- Twelve leads, a bundle about 60 mm across, rise through the middle of a robot's waist. This part keeps them away from the turning gears and their grease.
- It stands still on the base. The turret and its seal turn round it by 175° each way, at up to 130°/s; the reducer's hollow shaft turns at up to about 790 rpm.
- Heights from its seat on the base: the seat is a 124 mm recess, 4 deep, with four M6 threads on a 104 circle.
- Above the seat there is a space 130 across up to 20 mm. Then comes a turning hollow shaft of 90 bore, up to 156.
- A lip seal for an 80 mm shaft runs on it from 170 to 180.
- The turret's plate ends at 186, with an 86 mm hole. The leads must leave above it without chafing.
- Yearly need: 300.

The lip seal fixes the outside at 80 mm, and the bundle wants as much room inside as it can get. A bore of 72 leaves a 4 mm wall and about 6 mm round the leads.

It is turned from thick C45 tube, flange and all, so the seal's track runs true to the spigot that centres it. The seal rubs at only 2.27 rad/s x 0.04 m = 0.09 m/s, so the track isn't hardened.

- The flange is 123.8 across and 8 thick. With M6 heads on it the stack is 14 high, inside the 20 available.
- The tube passes the hollow shaft with 5 mm to spare all round, and the turret's hole with 3.
- It is 192 long, so its mouth stands 6 mm above the turret's plate, where a rubber edging can be pushed on.

The tube's wall is too thin for the seal's lead-in, so a fitting tool provides it. The turret comes down over the sleeve with the seal's lip first, and the 0.5 mm chamfer leaves the end 79 across, where a lip for 80 needs about 75.5 or it can fold or tear. Turning that much off the tube would leave the edging a rim of only 1.25 mm, as the bore's chamfer opens it to 73 there, so the seal goes on over a smooth fitting cone, 65 across at its tip and 80.5 at its foot. The turret can hang 5 mm off centre before the hollow shaft touches the tube, and a tip of 75 would then catch the lip. The cone plugs into the bore, and is lifted out through the turret's hole before the edging goes on.

The part in build123d (millimetres):

```python
"""Cable sleeve."""

import math
from functools import cache
from typing import NamedTuple
from build123d import *

LEAD_IN = 0.5  # chamfer on bores, spigots and shaft ends
WIDE_PLAY = 0.2  # off large spigots
DOWEL_LONG = 20  # half of it is pressed into the link
PITCH = {3: 0.5, 4: 0.7, 5: 0.8, 6: 1, 8: 1.25, 10: 1.5, 12: 1.75, 16: 2, 20: 2.5, 24: 3}
CLEARANCE = {3: 3.4, 4: 4.5, 5: 5.5, 6: 6.6, 8: 9, 10: 11, 12: 13.5, 16: 17.5, 20: 24}
COUNTERBORE = {5: 10, 6: 11, 8: 15, 10: 18, 12: 20, 16: 26, 20: 44}
UP, DOWN, FAR, NEAR, FRONT, REAR = (0, 0, 1), (0, 0, -1), (0, 1, 0), (0, -1, 0), (1, 0, 0), (-1, 0, 0)


def face(x, y, z, out):
    """The plane of a face that looks toward out."""
    return Plane((x, y, z), x_dir={FRONT: FAR, REAR: NEAR}.get(out, FRONT), z_dir=out)


def polar(radius, angle, centre=(0, 0)):
    return centre[0] + radius * math.cos(math.radians(angle)), centre[1] + radius * math.sin(math.radians(angle))


def ring(circle, count, first=0, but=()):
    """Even points on a bolt circle, but for those at the angles named."""
    return tuple(polar(circle / 2, a) for a in (first + k * 360 / count for k in range(count)) if a not in but)


def grid(xs, ys):
    return [(x, y) for x in xs for y in ys]


def flipped(points):
    """The same points, seen on the face that looks back at them."""
    return [(x, -y) for x, y in points]


class Holes(NamedTuple):
    """Like holes in a face: drilled, tapped or reamed to depth, under a spot face or counterbore (diameter, height)."""
    face: Plane
    points: list
    d: float
    depth: float
    kind: str = "drilled"
    sink: tuple = ()

    @property
    def drill(self):
        return {"drilled": self.d, "reamed": self.d - (0.2 if self.d <= 13 else 0.5)}.get(self.kind) or math.floor((self.d - PITCH[self.d]) * 10 + 0.5) / 10

    @property
    def drill_depth(self):
        return self.depth + {"drilled": 0, "reamed": 0.5, "tapped": 2 * PITCH.get(self.d, 0)}[self.kind]

    @property
    def places(self):
        return [self.face.location * Pos(x, y) for x, y in self.points]


def tapped(plane, points, size, depth, sink=()):
    return Holes(plane, points, size, depth, "tapped", sink)


def passing(plane, points, size, depth, sunk=0):
    """Clearance holes for screws whose heads bear on the plane, sunk so deep."""
    return Holes(plane, points, CLEARANCE[size], depth + 1, sink=(COUNTERBORE[size], sunk + 0.5) if sunk else ())


def reamed(plane, points, d, depth=DOWEL_LONG / 2 + 1):
    return Holes(plane, points, d, depth, "reamed")


class Hollow(NamedTuple):
    """Hollow cycloidal reducer whose case turns. The carrier's mounting face is z = 0."""
    ratio: float
    d: float
    low: float
    high: float
    pilot: float
    pilot_length: float
    carrier: float
    screw: int
    points: tuple
    grip: float
    out_screw: int
    out_points: tuple
    shaft: float
    bore: float
    pins: tuple  # dowels of the carrier: diameter and points
    out_pins: tuple


WAIST_REDUCER = Hollow(35.6, 450, 50, 120, 383, 10, 340, 16, ring(280, 12, 15), 40, 12, ring(418, 24, 2), 120, 90, (10, ring(280, 1)), (10, ring(418, 1, 189.5)))
FOOT_TOP = 35
FOOT_RELIEF = 6
CONE_Z = 195
DECK_LOW = 122
DECK_Z = 150
BOX_Y = 385
BOX_Z = 180
BOX_WALL = 14
WINDOW_Z = 106
SLEEVE_D, SLEEVE_BORE, SLEEVE_FLANGE, SLEEVE_Z, SLEEVE_TOP = 80, 72, 124, 138, 330  # cable sleeve
FLOOR_BOLTS = [(sx * x, sy * y) for x, y in ((365, 270), (270, 365)) for sx in (-1, 1) for sy in (-1, 1)]  # M20
WAIST_STOP_R = 270
WAIST_STOP_ANGLE = 27
BLOCK_SUNK = 16
BLOCK_WAY_X = -3
WAIST_STOP_AT = Rot(0, 0, 90 + WAIST_STOP_ANGLE) * Pos(WAIST_STOP_R, 0, CONE_Z - BLOCK_SUNK)
WAIST_ZERO_R, WAIST_ZERO_ANGLE = 235, -20  # a pin drops through the turret into the base when axis 1 stands at zero
BULKHEAD_Y = 270
GRIP_Z = 96
GRIP_POINTS = grid((-64, 0, 64), (-28, 28))
GRIP_FACE = face(0, BULKHEAD_Y, GRIP_Z, FAR)
HATCH_POINTS = [*grid((-66, 66), (-30, 30)), (0, -49), (0, 49)]
HATCH_FACE = face(40, 319, BOX_Z + 2, UP)
BASE_COVER_POINTS = ring(628, 8, 22.5)
PANEL_POINTS = grid((-106, 0, 106), (-58, 58))
PANEL_FACE = face(0, BOX_Y, WINDOW_Z, FAR)
BASE_HOLES = {
    "tooling": Holes(face(0, 0, FOOT_TOP, UP), [(x, y) for x, y in grid((-362, 362), (-110, 110))] + grid((-160, 160), (-362, 362)), 9, FOOT_TOP),
    "floor": passing(face(0, 0, FOOT_TOP - 2, UP), FLOOR_BOLTS, 20, FOOT_TOP, 2),
    "floor pins": Holes(face(0, 0, FOOT_TOP, UP), [(-330, -330), (330, 330)], 20, FOOT_TOP + 1, "reamed"),
    "lifting": tapped(face(0, 0, FOOT_TOP, UP), grid((-270, 270), (-270, 270)), 20, FOOT_TOP + 6),  # four eye bolts and a spreader lift the folded robot
    "carrier": passing(face(0, 0, DECK_LOW + 2, DOWN), flipped(WAIST_REDUCER.points), WAIST_REDUCER.screw, DECK_Z - DECK_LOW - 2, 2),
    "carrier pin": reamed(face(0, 0, DECK_Z, UP), WAIST_REDUCER.pins[1], WAIST_REDUCER.pins[0]),
    "zero": reamed(face(0, 0, CONE_Z, UP), [polar(WAIST_ZERO_R, WAIST_ZERO_ANGLE - 90)], 8),
    "sleeve": tapped(face(0, 0, SLEEVE_Z, UP), ring(104, 4, 45), 6, SLEEVE_Z - DECK_LOW + 3),
    "panel": tapped(PANEL_FACE, PANEL_POINTS, 6, 11),
    "grip": tapped(GRIP_FACE, GRIP_POINTS, 6, BOX_WALL + 3),
    "hatch": tapped(HATCH_FACE, HATCH_POINTS, 6, 11),
    "cover": tapped(face(0, 0, FOOT_RELIEF, DOWN), BASE_COVER_POINTS, 6, 13),
    "stop": tapped(Plane(WAIST_STOP_AT), grid([BLOCK_WAY_X], (-36, 36)), 16, 31),
    "earth": tapped(face(-85, BOX_Y - 32, BOX_Z - 1, UP), [(0, 0)], 8, BOX_WALL + 6, (18, 2)),  # on a bare spot face
}


def figure(points):
    """A sketch through (x, y) or (x, y, corner radius)."""
    with BuildSketch() as sketch:
        area = sum(a[0] * b[1] - b[0] * a[1] for a, b in zip(points, points[1:] + points[:1]))
        Polygon(*[p[:2] for p in (points if area > 0 else points[::-1])], align=None)
        for x, y, radius in (p for p in points if len(p) == 3):
            fillet(sketch.vertices().sort_by_distance((x, y, 0))[0], radius)
    return sketch.sketch


def prism(sketch, plane, length, taper=0, edge=0, mode=Mode.ADD):
    """Extrudes the sketch from the plane; edge rounds the end that it reaches."""
    with BuildPart() as part:
        extrude(plane * sketch, length, dir=plane.z_dir, taper=taper)
        if edge:
            fillet(part.faces().sort_by(Axis(plane.origin, plane.z_dir))[-1].edges(), edge)
    add(part.part, mode=mode)


def turn(profile, plane=Plane.XY, mode=Mode.ADD):
    """Revolves a profile of (diameter, height) or (diameter, height, corner radius) about the plane's normal."""
    section = Plane(plane.origin, plane.x_dir, -plane.y_dir) * figure([(p[0] / 2, *p[1:]) for p in profile])
    revolve(section, Axis(plane.origin, plane.z_dir), mode=mode)


def tube(d, bore, low, high, plane=Plane.XY, mode=Mode.ADD):
    turn([(bore, low), (d, low), (d, high), (bore, high)], plane, mode)


def drill(*sets):
    """Cuts sets of holes; threads are plain, at their major diameter."""
    holes = []
    for h in sets:
        profile = [(0, -h.drill_depth - 0.3 * h.drill), (h.drill, -h.drill_depth)]
        if h.kind != "drilled":
            profile += [(h.drill, -h.depth), (h.d, -h.depth)] if h.kind == "tapped" else [(h.d, -h.drill_depth)]
        profile += [(h.d, 0), (h.sink[0], 0), h.sink, (0, h.sink[1])] if h.sink else [(h.d, 0.5), (0, 0.5)]
        with BuildPart() as hole:
            turn(profile)
        holes += [at * hole.part for at in h.places]
    if holes:
        add(holes, mode=Mode.SUBTRACT)


class Round(NamedTuple):
    """Steps (diameter, length) from z = 0, outside and inside; grooves (diameter, z, width); threads (size, from, to)."""
    outside: list
    inside: list = ()
    grooves: list = ()
    bore_grooves: list = ()
    threads: list = ()
    keyways: list = ()
    holes: list = ()
    teeth: tuple = ()  # module, count
    broached: tuple = ()  # keyway in the bore: width, reach from the axis
    nose: float = LEAD_IN  # chamfer on the outside at z = 0

    @property
    def length(self):
        return sum(length for _, length in self.outside)

    @property
    def tooth_span(self):
        k = max(range(len(self.outside)), key=lambda k: self.outside[k][0])
        return sum(length for _, length in self.outside[:k]), sum(length for _, length in self.outside[:k + 1])


def stepped(steps, sense, nose=LEAD_IN):
    """The profile (diameter, z) of steps, with a lead-in on each edge that stands out; sense: 1 outside, -1 inside."""
    points, z = [], 0
    for k, (d, length) in enumerate(steps):
        broken = d - sense * 2 * LEAD_IN
        proud = lambda other: not 0 <= other < len(steps) or sense * (broken - steps[other][0]) > 0.4
        lead = LEAD_IN if k else nose
        points += [(d - sense * 2 * lead, z), (d, z + lead)] if proud(k - 1) else [(d, z)]
        z += length
        points += [(d, z - LEAD_IN), (broken, z)] if proud(k + 1) else [(d, z)]
    return points


BACKLASH, PRESSURE_ANGLE = 0.12, 20  # spur teeth are hobbed and case-hardened, then run in as pairs; their flanks are not ground


def tooth_flank(module, count, backlash=BACKLASH):
    """Radius and half angle of an involute tooth at its root, middle and tip."""
    pitch, alpha = module * count / 2, math.radians(PRESSURE_ANGLE)
    involute = lambda a: math.tan(a) - a
    half = lambda r: (math.pi * module / 2 - backlash) / (2 * pitch) + involute(alpha) - involute(math.acos(min(pitch * math.cos(alpha) / r, 1)))
    return [(r, math.degrees(half(r))) for r in (pitch - 1.25 * module, pitch, pitch + module)]


def toothed(module, count):
    """The outline of a spur gear, with a tooth on +x."""
    flank, step = tooth_flank(module, count), 360 / count
    with BuildLine() as tooth:
        rise = ThreePointArc(*[polar(r, -a) for r, a in flank])
        fall = ThreePointArc(*[polar(r, a) for r, a in flank[::-1]])
        Line(rise @ 1, fall @ 0)
        Line(fall @ 1, polar(flank[0][0], step - flank[0][1]))
    with BuildSketch() as outline:
        make_face([edge.rotate(Axis.Z, k * step) for k in range(count) for edge in tooth.edges()])
    return outline.sketch


def turned(r):
    """Blank, grooves, teeth, keyways and holes of a round piece."""
    with BuildPart() as part:
        turn(stepped(r.outside, 1, r.nose) + (stepped(r.inside, -1)[::-1] if r.inside else [(0, r.length), (0, 0)]))
        for d, z, width in r.grooves:
            tube(d + 30, d, z, z + width, mode=Mode.SUBTRACT)
        for d, z, width in r.bore_grooves:
            tube(d, 0, z, z + width, mode=Mode.SUBTRACT)
        if r.teeth:
            prism(toothed(*r.teeth), Plane.XY.offset(-1), r.length + 2, mode=Mode.INTERSECT)
        if r.broached:
            cut_keyway(*r.broached, -1, r.length + 1)
        for k in r.keyways:
            cut_pocket(k)
        drill(*r.holes)
    return part.part


def key_outline(length, width):
    with BuildSketch() as outline:
        SlotOverall(length, width, rotation=90)
    return outline.sketch


def cut_pocket(k):
    prism(key_outline(k.length, k.width), face(k.d / 2 - k.depth, 0, k.z, FRONT), k.depth + 1, mode=Mode.SUBTRACT)


def cut_keyway(width, reach, low, high):
    prism(figure([(0, -width / 2), (reach, -width / 2), (reach, width / 2), (0, width / 2)]), Plane.XY.offset(low), high - low, mode=Mode.SUBTRACT)


# The turret's lip seal goes on over a fitting cone, 65 to 80.5 across, that plugs into the bore
SLEEVE = Round([(SLEEVE_FLANGE - WIDE_PLAY, 8), (SLEEVE_D, SLEEVE_TOP - SLEEVE_Z - 8)], [(SLEEVE_BORE, SLEEVE_TOP - SLEEVE_Z)], holes=[passing(face(0, 0, 8, UP), BASE_HOLES["sleeve"].points, 6, 8)])


@cache
def make_cable_sleeve():
    return turned(SLEEVE)


result = make_cable_sleeve()
```
